The electronics of a greenhouse robot sit in its rounded belly and are serviced through the back. The opening needs a cover that also brings in cooling air and holds the controls.

- Datum: robot centre on the floor, rear at +y. The back is nearly round about an upright axis at (0, -20): radius 243 at z 520, 238 at 590, 216 at 660, 183 at 730.
- Opening 210 × 240 mm, corners R30, centred at z 600.
- M4 threads square to the skin at x ±86, z 499 and 701, on seats 4.8 mm below it.
- Foam tape, 4 mm thick, on a ledge 5.7 mm below the skin.
- Four 22 mm controls; nuts 27 across flats, one head 40 mm wide.
- Fan 80 × 25, holes 71.5 apart, behind a round filter 76.5 × 5; a grid 80 square and 4 mm thick lies between them and keeps the filter off the impeller.
- Stay between y 130 and 275.
- Drips and some spray; white; 20 a year.

One printed PA12 piece replaces a curved panel, a fan housing, a hood and a set of bosses, and at 20 a year there is no tool to pay for. It is filled and sprayed.

The panel is 3 mm thick, follows the skin and clears the opening by 0.8 mm. That leaves 2.7 mm for the tape, a squeeze of a third. Bosses at the screws stand on the seats, so tightening cannot crush the foam further.

The fan needs a flat seat on a round back, so a housing brings one to an upright plane at y 196. Eight slots pass 1,850 mm² of air. A hood out to y 246 covers them and opens only downward, with a slightly larger mouth. Spray that still gets in meets a 2 mm rim ahead of the filter and runs out by a sloping gutter.

The controls sit on round pads 44 mm across, which give their nuts flat faces.

The model, in build123d:

```python
"""Hatch. Service hatch with pads for four buttons. Air comes in from below, under a hood that sheds drips; spray that gets past it runs out by a gutter ahead of the filter's rim."""

import functools
import math
from bisect import bisect
from build123d import *

def corners(x, y, middle=(0, 0)):
    return [(middle[0] + i * x, middle[1] + j * y) for j in (-1, 1) for i in (-1, 1)]


CLEAR = {3: 3.4, 4: 4.5, 5: 5.5, 6: 6.6, 8: 9}
INSERT_L = {3: 4, 4: 6, 5: 8}
TORSO_SEAM = -20
TORSO_ROWS = [(390, 222, 190, 222), (450, 234, 202, 234), (520, 242, 212, 243), (590, 238, 215, 238), (660, 217, 207, 216), (730, 184, 187, 183),
              (800, 147, 158, 147), (870, 116, 124, 115), (920, 101, 103, 101), (955, 97, 97, 97), (990, 97, 97, 97), (1030, 97, 97, 97)]
FOOT_X, FOOT_W, FOOT_H, FOOT_BASE, FOOT_BLEND, FOOT_FULL, FOOT_DRAFT = 161, 82, 122, 385, 12, 2.6, 0.035
FEET = {-1: (115, 151), 1: (90, 125)}  # toes and heels: where the round end starts, and its length
HATCH_W, HATCH_H, HATCH_R, HATCH_Z, HATCH_T, HATCH_SEAT = 210, 240, 30, 600, 3, 4.8
HATCH_SCREWS = corners(86, 101, (0, HATCH_Z))
FAN_W = 80
FAN_HOLE = 71.5 / 2
FAN_Y = 196
FAN_Z = 562
FAN_BORE = 76
FILTER_T = 5
HOOD_W, HOOD_Y, HOOD_LIP, HOOD_EAVE, HOOD_PITCH, HOOD_R, HOOD_T = 100, 246, 505, 583, 35, 10, 2.5  # lip and eave are heights; its mouth is larger than the slots together
FILTER_RIM, GUTTER_W, GUTTER_H, GUTTER_FALL = 2, 10, 8, 20  # the fall is an angle
STOP_AT, SWITCH_AT, RESET_AT, RELEASE_AT = (48, 672), (-48, 672), (24, 630), (-24, 630)
BUTTON_HOLE, BUTTON_PAD = 22.3, (-5, 1.5)  # IEC 60947-5-1 22 mm hole
BACK = Rot(0, 0, 180) * Rot(90, 0, 0)


def faired(rows):
    """A natural cubic spline through rows: gives the other columns at any value of the first."""
    xs, n, columns = [r[0] for r in rows], len(rows), []
    for ys in list(zip(*rows))[1:]:
        bend = [0.0] * n
        for _ in range(40):
            for i in range(1, n - 1):
                a, b = xs[i] - xs[i - 1], xs[i + 1] - xs[i]
                bend[i] = (6 * ((ys[i + 1] - ys[i]) / b - (ys[i] - ys[i - 1]) / a) - a * bend[i - 1] - b * bend[i + 1]) / (2 * (a + b))
        columns.append((ys, bend))

    @functools.cache
    def at(x):
        i = min(max(bisect(xs, x) - 1, 0), n - 2)
        h = xs[i + 1] - xs[i]
        t = (x - xs[i]) / h
        return [(1 - t) * y[i] + t * y[i + 1] - h * h * t * (1 - t) * ((2 - t) * m[i] + (1 + t) * m[i + 1]) / 6 for y, m in columns]
    return at


torso_row = faired(TORSO_ROWS)


def off_torso(x, y, z):
    """About how far a point of the +x half lies outside the pear and its feet, which a fillet joins."""
    side, deep = (-1, TORSO_SEAM - y) if y < TORSO_SEAM else (1, y - TORSO_SEAM)

    def pear(height):
        row = torso_row(height)
        return math.hypot(x / row[0], deep / row[1 if side < 0 else 2])
    belly = (pear(z) - 1) / math.hypot(pear(z) / math.hypot(x, deep), pear(z + 0.5) - pear(z - 0.5))
    start, length = FEET[side]
    across, along = abs(x - FOOT_X) / (FOOT_W - FOOT_DRAFT * deep), max(side * y - start, 0) / length
    foot = FOOT_W * (math.hypot((across ** FOOT_FULL + along ** FOOT_FULL) ** (1 / FOOT_FULL), max(z - FOOT_BASE, 0) / (FOOT_H - 2 * FOOT_DRAFT * deep)) - 1)
    return min(belly, foot) - max(2 * FOOT_BLEND - abs(belly - foot), 0) ** 3 / (24 * FOOT_BLEND ** 2)


def torso_slope(p):
    return Vector(*(off_torso(*(c + 0.5 * (i == k) for i, c in enumerate(p))) - off_torso(*(c - 0.5 * (i == k) for i, c in enumerate(p))) for k in range(3)))


def on_torso(start, way, inset=0.0):
    """Where a ray from inside meets the torso's skin, or a face inset from it."""
    lo, hi = 20, 320
    while hi - lo > 0.005:
        r = (lo + hi) / 2
        p = [s + r * w for s, w in zip(start, way)]
        off = off_torso(*p)
        if inset and abs(off) < 25:
            off /= max(math.hypot(*(off_torso(*(c + 0.25 * (i == k) for i, c in enumerate(p))) - off for k in range(3))) / 0.25, 0.5)
        lo, hi = (lo, r) if off + inset > 0 else (r, hi)
    return Vector(*p)


def skin_patch(inset, heights, across, back=False, thick=None):
    """A solid under a patch of the +x flank (across: y) or of the back (across: x), that thick or reaching to the middle."""
    way = (0, 1, 0) if back else (1, 0, 0)
    sections = []
    for z in heights:
        points = [on_torso((abs(s), TORSO_SEAM, z) if back else (0, s, z), way, inset) for s in across]
        points = [Vector(s, p.Y, z) if back else p for s, p in zip(across, points)]
        inner = [p - Vector(way) * (thick or p.dot(Vector(way)) - 20) for p in points]
        rear = Edge.make_spline(inner, parameters=list(range(len(inner)))) if thick else Edge.make_line(inner[0], inner[-1])
        sections.append(Wire([Edge.make_spline(points, parameters=list(range(len(points)))), Edge.make_line(points[-1], inner[-1]), rear, Edge.make_line(inner[0], points[0])]))
    return Solid.make_loft(sections)


@functools.cache
def back_patch(inset, thick=None):
    return skin_patch(inset, range(HATCH_Z - 144, HATCH_Z + 145, 12), range(-126, 127, 14), True, thick)


def spot_on_back(x, z):
    """A frame on the skin of the back, z pointing out."""
    p = on_torso((abs(x), TORSO_SEAM, z), (0, 1, 0))
    n = torso_slope(tuple(p))
    n = Vector(math.copysign(n.X, x), n.Y, n.Z).normalized()
    return Plane((x, p.Y, z), Vector(0, 0, 1).cross(n), n).location


UP = (Align.CENTER, Align.CENTER, Align.MIN)
HANG = (Align.CENTER, Align.CENTER, Align.MAX)


def insert_hole(d):
    """The hole for a heat-set insert, with room under it for the screw's tip."""
    Cylinder((d + 1) / 2, INSERT_L[d] + 2.5, align=HANG, mode=Mode.SUBTRACT)


def block(x0, x1, y0, y1, z0, z1):
    return Solid.make_box(x1 - x0, y1 - y0, z1 - z0, Plane((x0, y0, z0)))


def rod(d, place, z0, z1):
    """A cylinder along the z of a place."""
    return Solid.make_cylinder(d / 2, z1 - z0, Plane(place * Pos(0, 0, z0)))


def hatch_prism(grow):
    with BuildPart() as prism:
        with BuildSketch(Plane(Pos(0, 60, HATCH_Z) * BACK)):
            RectangleRounded(HATCH_W + 2 * grow, HATCH_H + 2 * grow, HATCH_R + grow)
        extrude(amount=200)
    return prism.part


HATCH_SPOTS = [spot_on_back(*p) for p in HATCH_SCREWS]
BUTTONS = STOP_SPOT, SWITCH_SPOT, RESET_SPOT, RELEASE_SPOT = [spot_on_back(*p) for p in (STOP_AT, SWITCH_AT, RESET_AT, RELEASE_AT)]
FAN_SPOT = Pos(0, FAN_Y, FAN_Z) * Rot(90, 0, 0)


def hood_body(inset=0.0):
    """The solid hood over the air inlet, run on into the back; with an inset, the room under it, which is open below."""
    out, pitch = HOOD_Y - inset, math.radians(HOOD_PITCH)
    eave, ridge = (HOOD_EAVE + (HOOD_Y - y) * math.tan(pitch) - inset / math.cos(pitch) for y in (out, FAN_Y - inset))
    with BuildPart() as hood:
        with BuildSketch(Plane.YZ):
            Polygon((FAN_Y - inset, HOOD_LIP - inset), (out, HOOD_LIP - inset), (out, eave), (FAN_Y - inset, ridge), align=None)
        extrude(amount=HOOD_W / 2 - inset, both=True)
        fillet([e for e in hood.edges() if e.center().Y > FAN_Y + 1 and e.center().Z > HOOD_LIP + 1], HOOD_R - inset)
    return hood.part


def ring(outside, bore, height):
    with BuildPart() as piece:
        Cylinder(outside / 2, height, align=UP)
        Hole(bore / 2)
    return piece.part


gutter = Pos(0, FAN_Y + FILTER_T + FILTER_RIM, FAN_Z - FAN_BORE / 2 - FILTER_RIM) * Rot(-GUTTER_FALL, 0, 0)
with BuildPart() as housing:
    with BuildSketch(Plane(FAN_SPOT)):
        RectangleRounded(FAN_W + 4, FAN_W + 4, 6)
        with Locations((0, -FAN_W / 2)):
            RectangleRounded(GUTTER_W + 2 * HATCH_T, 2 * (GUTTER_H + HATCH_T), 2)
    extrude(amount=-40)
    add(back_patch(HATCH_T / 2), mode=Mode.INTERSECT)
    add(rod(FAN_BORE, FAN_SPOT, -40, 1), mode=Mode.SUBTRACT)
    add(FAN_SPOT * Pos(0, 0, -FILTER_T - FILTER_RIM) * ring(FAN_BORE + 2, FAN_BORE - 2 * FILTER_RIM, FILTER_RIM))
with BuildPart() as hood:
    add(hood_body())
    add(hood_body(HOOD_T), mode=Mode.SUBTRACT)
    add(back_patch(HATCH_T / 2), mode=Mode.SUBTRACT)
with BuildPart() as hatch:
    add(back_patch(0))
    add(hatch_prism(-0.8), mode=Mode.INTERSECT)
    add(back_patch(HATCH_T), mode=Mode.SUBTRACT)
    add(housing.part)
    with BuildSketch(Plane(FAN_SPOT)):
        for v in range(-28, 29, 8):
            with Locations((0, v)):
                SlotOverall(2 * math.sqrt((FAN_BORE / 2 - 3) ** 2 - v * v), 4)
    extrude(amount=-40, mode=Mode.SUBTRACT)
    add(gutter * block(-GUTTER_W / 2, GUTTER_W / 2, 0, 30, 0, GUTTER_H), mode=Mode.SUBTRACT)
    add(hood.part)
    with Locations(*[FAN_SPOT * Pos(p) for p in corners(FAN_HOLE, FAN_HOLE)]):
        insert_hole(4)
    for spot in HATCH_SPOTS:
        add(rod(11, spot, -HATCH_SEAT, 0.5))
    for spot in BUTTONS:
        add(rod(44, spot, *BUTTON_PAD))
        add(rod(BUTTON_HOLE, spot, -8, 8), mode=Mode.SUBTRACT)
    with Locations(*HATCH_SPOTS):
        Hole(CLEAR[4] / 2, 8)

result = hatch.part
```
